Along each upright side of a filter cabinet's door, something must keep oil mist in. Design that seal.

The door's flat inner face carries it. Opposite stands the doorway's edge, a straight steel lip 2.5 mm thick. With the door latched, the lip's tip is 6.5 mm from the door's face, give or take 1 mm. Measured across from the lip, the door's face is free for 12 mm toward the opening and 20 mm away from it. Horizontal seals already run across the top and bottom of the door, with 582 mm between them, and yours must close up to both.

Two quarter-turn latches close the door by hand, so the seal must yield easily. It meets oil, coolant and up to 2 kPa of suction. 800 a year.

A thin lip pressed into soft sponge seals with little force, so hand latches can close it. I choose a closed-cell, oil-resistant foam strip, glued to the door.

It is 10 mm thick. At the nominal 6.5 mm gap it is squeezed 3.5 mm, or 35 %. If the door sits 1 mm out, the squeeze stays between 25 and 45 %, so contact is kept either way.

The strip is 15 mm wide. It extends 5 mm past the lip toward the opening and 7.5 mm the other way, so a door that hangs slightly to one side still lands on foam. Both edges stay inside the free band.

The length is 582 mm, butting against the horizontal seals with square ends. A plain rectangular section can be cut from strip stock with no tooling.

The part in build123d (millimetres):

```python
"""Lower seal."""

from build123d import *

WALL = 2.5
PLATE = 5
FLANGE = 30
BASE_Z, SEAM_Z, HEIGHT = 699, 1356, 2008
GASKET_SET = 2.5
TOP_GASKET_SET = 2 * GASKET_SET
FAN_PLATE_Z = SEAM_Z - PLATE / 2
LOWER_TOP = FAN_PLATE_Z - GASKET_SET
UPPER_Z = FAN_PLATE_Z + PLATE + GASKET_SET
TOP_Z = HEIGHT - WALL
UPPER_TOP = TOP_Z - TOP_GASKET_SET
HEADER_H = 51
DOORWAYS = ((BASE_Z + FLANGE, LOWER_TOP - FLANGE), (UPPER_Z + FLANGE, UPPER_TOP - HEADER_H))
SEAL_W = 15
SEAL_T = 10
SEAL_LAP = 5
LOWER_SEAL_L, UPPER_SEAL_L = (top - bottom - 2 * SEAL_LAP for bottom, top in DOORWAYS)
length = LOWER_SEAL_L

with BuildPart() as strip:
    Box(SEAL_T, SEAL_W, length, align=(Align.MAX, Align.CENTER, Align.CENTER))

result = strip.part
```
